Inside a robot's wrist, a bevel pair turns the drive for the tool flange through a right angle at 2:1, and this is the larger wheel, 300 a year. It mates with a 12-tooth pinion of module 2.5, shift +0.3 and 9 mm face; from the point where the two axes cross, its shaft offers a 22 mm seat from 19 to 39 mm with a 6 mm key, and then a 28 mm shoulder. It passes 46 Nm at peak and turns at up to 170 rpm in oil, in a hollow that leaves 45 mm along the shaft and 61 mm round it.

The ratio sets 24 teeth, and the pinion's shift of +0.3 asks for -0.3 here, so the pair keeps its pitch cones. The face of 9 mm is 27 % of the 33.5 mm cone length.

At the middle of the face the radius is 26 mm, so the teeth push with 46 / 0.026 = 1.8 kN. That gives roughly 230 MPa at the root and 1,400 MPa on the flanks, and it is the flanks that call for case-hardened 16MnCr5. The blank is turned, the straight teeth are milled, and the bore is ground after hardening.

Behind the teeth a 42 mm hub runs back to the shaft's shoulder at 39 mm, which fixes the wheel along the axis. The bore is 22 mm, with a press fit on the seat. The keyway reaches 13.7 mm from the axis and leaves 7.3 mm of hub outside it. At 61.6 mm across the tips, the wheel turns well inside its hollow.

The part in CadQuery (millimetres):

```python
"""Roll bevel wheel."""

import math
import cadquery as cq

KEY_DEPTH = {5: 3, 6: 3.5}  # DIN 6885: depth in the shaft, by the key's width
EDGE = 0.5
BACKLASH = 0.06
BEVEL_RELIEF = 0.01  # modules more off each bevel tooth; their shims close the play that is drawn


def polar(r, angle):
    return r * math.cos(math.radians(angle)), r * math.sin(math.radians(angle))


MODULE, TEETH, MATE, SHIFT, FACE = 2.5, 24, 12, -0.3, 9  # apex at the origin, body toward +z, shafts square to each other
BEVEL_BORE = 22
BEVEL_HUB = 42
BEVEL_SEAT = (19, 39)


def key_slot(d, width):
    """How far from the axis the keyway in a hub ends."""
    return d / 2 + width - KEY_DEPTH[width] + 0.2


def tooth_half(module, teeth, shift, r):
    """Half the angle of an involute tooth of 20 degrees at that radius."""
    pressure = math.radians(20)
    at_base = (math.pi / 2 + 2 * shift * math.tan(pressure) - BACKLASH / module) / teeth + math.tan(pressure) - pressure
    roll = math.acos(min(module * teeth / 2 * math.cos(pressure) / r, 1))
    return math.degrees(at_base - math.tan(roll) + roll)


def flank(module, teeth, shift):
    """Radius and half angle of a tooth, from its root to just past its tip."""
    pitch = module * teeth / 2
    root, top = pitch - module * (1.25 - shift), pitch + module * (1.1 + shift)
    return [(r, tooth_half(module, teeth, shift, r)) for r in (root, (root + top) / 2, top)]


def bevel_cone():
    """Pitch angle in radians, and the distance from the apex to the heel."""
    return math.atan2(TEETH, MATE), MODULE * math.hypot(TEETH, MATE) / 2


def bevel_point(height, share=1.0):
    """Diameter and level of the point that lies so many modules over the pitch cone, at that share of the way to the heel."""
    angle, length = bevel_cone()
    rise = MODULE * height
    return 2 * share * (length * math.sin(angle) + rise * math.cos(angle)), share * (length * math.cos(angle) - rise * math.sin(angle))


def bevel_blank():
    """The toe's root and tip, and the heel's tip and root."""
    toe = 1 - FACE / bevel_cone()[1]
    tip_height, root_height = 1 + SHIFT, SHIFT - 1.5
    return [bevel_point(root_height, toe), bevel_point(tip_height, toe), bevel_point(tip_height), bevel_point(root_height)]


def bevel_flank():
    """Root, middle and tip of one side of the gap on +x, at the heel, from the involute on the back cone."""
    angle, length = bevel_cone()
    teeth = TEETH / math.cos(angle)
    points = []
    for r, half in flank(MODULE, teeth, SHIFT):
        d, z = bevel_point(r / MODULE - teeth / 2)
        point = cq.Vector(*polar(d / 2, (180 / teeth - half + math.degrees(BEVEL_RELIEF / teeth)) / math.cos(angle)), z)
        points.append(point * (length / point.dot(cq.Vector(math.sin(angle), 0, math.cos(angle)))))
    return points


def bevel_gaps():
    """The gaps of a straight bevel gear, which run to the apex; the larger wheel of a pair has a tooth on +x."""
    toe = 1 - (FACE + 3) / bevel_cone()[1]
    left = bevel_flank()
    right = [cq.Vector(p.x, -p.y, p.z) for p in left]
    crest = left[2] + right[2] - (left[1] + right[1]) * 0.5
    wires = [
        cq.Wire.assembleEdges([
            cq.Edge.makeThreePointArc(left[0] * f, left[1] * f, left[2] * f),
            cq.Edge.makeLine(left[2] * f, crest * f),
            cq.Edge.makeLine(crest * f, right[2] * f),
            cq.Edge.makeThreePointArc(right[2] * f, right[1] * f, right[0] * f),
            cq.Edge.makeLine(right[0] * f, left[0] * f),
        ])
        for f in (toe, 1.05)
    ]
    gap = cq.Solid.makeLoft(wires, True)
    return [gap.rotate(cq.Vector(0, 0, 0), cq.Vector(0, 0, 1), 360 * (k + 0.5) / TEETH) for k in range(TEETH)]


# The section, as (radius, z), with its square outer edges chamfered
toe_root, toe_tip, heel_tip, heel_root = [(round(d, 2) / 2, round(z, 2)) for d, z in bevel_blank()]
front = round(toe_root[1], 1)
back = math.ceil(heel_root[1] + 3)
top = BEVEL_SEAT[1]
bore, hub = BEVEL_BORE / 2, BEVEL_HUB / 2

blank = (
    cq.Workplane("XZ")
    .polyline([
        toe_tip,
        heel_tip,
        heel_root,
        (heel_root[0], back - EDGE),
        (heel_root[0] - EDGE, back),
        (hub, back),
        (hub, top - EDGE),
        (hub - EDGE, top),
        (bore + EDGE, top),
        (bore, top - EDGE),
        (bore, front + EDGE),
        (bore + EDGE, front),
        (toe_root[0], front),
    ])
    .close()
    .revolve(360, (0, 0, 0), (0, 1, 0))
)

hub_keyway = cq.Workplane("XY").box(key_slot(BEVEL_BORE, 6), 6, 60, centered=(False, True, False))

result = cq.Workplane(obj=blank.val().cut(*bevel_gaps())).cut(hub_keyway)
```
